To turn a robot's head, a brass pinion of 30 teeth, module 1 and 20 degrees drives this gear at 45 mm centres, with its teeth 6 to 14 mm below the top of a 3 mm steel beam. The gear sits on a hollow spindle of 24.96 mm with a 14 mm bore full of cables, which comes down through a 33 mm hole in the beam to 23 mm and has a 4 mm cross hole at 18 mm; just above the beam is a ball bearing whose inner ring is 28.8 mm wide outside. The beam also has an arc slot, 6.8 mm wide on a radius of 23 mm, that is to end the head's travel about 5 degrees past 45 either way. Its middle lies opposite the pinion, square to the spindle's cross hole when the head looks straight ahead. The drive gives 2.7 N m, a visitor may force 6.2 N m, and 300 are needed a year.

The pinion and the centres ask for 60 teeth of module 1. Forced by a visitor, a tooth takes 6.2 / 0.03 = 207 N over 8 mm of width, around 60 MPa. 7075 aluminium carries that easily at a third of steel's weight. Hard anodising gives the teeth a skin that lasts against brass.

For the end stop a 6 mm pin is pressed into a reamed hole on a radius of 23 mm and reaches up into the beam's slot. At 6.2 N m it takes 270 N.

A 39 mm hub below the teeth, down to 22 mm, is drilled across at 18 mm. Two short spring pins enter from opposite sides and leave the cables' bore free. Above the teeth a 28.5 mm boss reaches up through the beam's hole. It is narrower than the bearing's inner ring, so it could never rub on the outer one. It ends 0.5 mm below the beam's top, so nothing is clamped between gear and bearing.

CAD program (build123d, mm):

```python
"""Turn gear, drawn upside down: z runs down from the beam's top, x toward the pinion when the head looks straight ahead."""

import math
from functools import cache
from build123d import *

LEAD_IN, DOWEL_GRIP = 0.5, 0.02  # a dowel's hole is reamed so much under size
MODULE = 1
GEAR_TEETH = 60
BACKLASH = 0.1
TEETH_FROM, TEETH_TO, HUB_TO = 6, 14, 22
HUB_PIN = (TEETH_TO + HUB_TO) / 2
STOP_RADIUS = 23
STOP_PIN_D = 6
GEAR_PIN_D = 4
GEAR_GAP = 0.5
STOP_PIN_HOLE = STOP_PIN_D - DOWEL_GRIP
NECK_BEARING = (25, 37, 7)


def polar(radius, *angles):
    return [(radius * math.cos(math.radians(a)), radius * math.sin(math.radians(a))) for a in angles]


def holes(plane, points, d, depth):
    """Holes that go into the plane, against its normal."""
    return [Solid.make_cylinder(d / 2, depth, Plane(plane.from_local_coords(p), z_dir=-plane.z_dir)) for p in points]


def level(z, up=1):
    return Plane((0, 0, z), x_dir=(1, 0, 0), z_dir=(0, 0, up))


def contour(steps, way=1):
    """Points (r, z) along steps of (diameter, from, to), with a lead-in at each free edge; way is -1 in a bore."""
    points = []
    for k, (d, start, end) in enumerate(steps):
        r = d / 2
        first, last = (min(LEAD_IN, way * (r - steps[n][0] / 2)) if 0 <= n < len(steps) else LEAD_IN for n in (k - 1, k + 1))
        points += [(r - way * first, start), (r, start + LEAD_IN)] if first > 0 else [(r, start)]
        points += [(r, end - LEAD_IN), (r - way * last, end)] if last > 0 else [(r, end)]
    return list(dict.fromkeys((round(r, 3), z) for r, z in points))


def turned(outside, bore=()):
    inside = contour(bore, -1) if bore else [(0, outside[0][1]), (0, outside[-1][2])]
    with BuildPart() as body:
        with BuildSketch(Plane.XZ):
            Polygon(*contour(outside), *reversed(inside), align=None)
        revolve(axis=Axis.Z)
    return body.part


@cache
def tooth_gaps(teeth):
    """All that the hob takes from a blank: involute teeth of 20 degrees, one of them on +x."""
    pitch, pressure = MODULE * teeth / 2, math.radians(20)
    base, root, tip = pitch * math.cos(pressure), pitch - 1.25 * MODULE, pitch + MODULE

    def half_angle(r):
        roll = math.acos(min(base / r, 1))
        thick = (math.pi * MODULE / 2 - BACKLASH) / (2 * pitch)
        return math.degrees(thick + math.tan(pressure) - pressure - math.tan(roll) + roll)

    radii = (root, pitch, tip + 0.1)
    corners = [
        [polar(r, 360 * k / teeth + hand * half_angle(r))[0] for r in radii[::-hand]]
        for k in range(teeth)
        for hand in (-1, 1)
    ]
    edges = []
    for flank, following in zip(corners, corners[1:] + corners[:1]):
        edges += [Edge.make_three_point_arc(*flank), Edge.make_line(flank[-1], following[0])]
    ring = Face(Wire.make_circle(tip + 2), [Wire(edges)])
    return Solid.extrude(Pos(0, 0, TEETH_FROM) * ring, (0, 0, TEETH_TO - TEETH_FROM))


GEAR_RIM = (MODULE * (GEAR_TEETH + 2), TEETH_FROM, TEETH_TO)
TURN_GEAR = ((28.5, GEAR_GAP, TEETH_FROM), GEAR_RIM, (39, TEETH_TO, HUB_TO)), ((NECK_BEARING[0], GEAR_GAP, HUB_TO),)


def cross_hole(z, angle, d, radius, depth):
    """A hole across a turned piece, from its outside at that angle."""
    x, y = polar(1, angle)[0]
    return holes(Plane((x * radius, y * radius, z), z_dir=(x, y, 0)), [(0, 0)], d, depth)


def spur_gear(steps, *pin_angles):
    with BuildPart() as gear:
        add(turned(*steps))
        add(holes(level(TEETH_TO), polar(STOP_RADIUS, *pin_angles), STOP_PIN_HOLE, TEETH_TO), mode=Mode.SUBTRACT)
        add(tooth_gaps(GEAR_TEETH), mode=Mode.SUBTRACT)
    return gear.part


with BuildPart() as gear:
    add(spur_gear(TURN_GEAR, 180))
    add(cross_hole(HUB_PIN, 90, GEAR_PIN_D, 20, 40), mode=Mode.SUBTRACT)

result = gear.part
```
